Two 6.3 kg batteries stand end to end in a mower's rear box, and this part holds them down by their tops between two upright M6 rods 388 mm apart. Measured from the line through the rods, the flat tops reach 42 mm forward and 34 mm back over a length of 363 mm, and live terminal posts 12 mm in diameter stand 25 mm behind the line. On rough slopes a jolt can throw the batteries up at 5 g, about 620 N in all; a fitter removes the clamp to change a battery, and 600 are needed a year.

The batteries push up between the rods, so the clamp is a beam, loaded over 363 mm of its 388 mm span: (620 / 2) × (388 / 2 - 363 / 4) = 32 N m. A flat strip 34 mm wide and 3 mm thick has a modulus of only 51 mm³ and would see 630 MPa. Folding up one edge to 20 mm makes an angle of about 310 mm³, which would see 103 MPa if it bent straight up. But a lone angle also bows sideways under an upright load: that cuts its effective modulus to about 235 mm³, and the stress at the top of the fold is 32 000 / 235 = 136 MPa. S235 yields at 235 MPa, so the clamp holds.

The fold is at the front, 22 mm from the rods, away from the live posts. At the back the flat stops 12 mm behind the rods, which leaves 7 mm to the posts. That is close, so leads and spanners need care there.

It is laser-cut from 3 mm S235, folded once and painted. The length is 408 mm, 10 mm past each rod, with a 6.6 mm hole for each. Two nuts release it.

The part in OpenSCAD (millimetres):

```openscad
// Battery clamp.

$fn = 96;

SIDES = [1, -1];  // left, right
CLEAR = 6.6;  // clearance hole, M6
CLAMP_SPAN = 388;
CLAMP_T = 3;
BACK = -22;
FRONT = 12;
HEIGHT = 20;
eps = 0.01;

function arc(c, r, from, to, n = $fn / 4) =
    [for (i = [0:n]) let (a = from + (to - from) * i / n) c + r * [cos(a), sin(a)]];

// The section of a sheet bent at an inner radius of t.
module bent(t) {
    centre = [BACK + 2 * t, 2 * t];
    polygon(concat(
        [[BACK, HEIGHT]],
        arc(centre, 2 * t, 180, 270),
        [[FRONT, 0], [FRONT, t]],
        arc(centre, t, 270, 180),
        [[BACK + t, HEIGHT]]
    ));
}

difference() {
    rotate([90, 0, 90])
        linear_extrude(CLAMP_SPAN + 20, center = true)
            bent(CLAMP_T);
    for (s = SIDES)
        translate([s * CLAMP_SPAN / 2, 0, -eps])
            cylinder(d = CLEAR, h = CLAMP_T + 2 * eps);
}
```
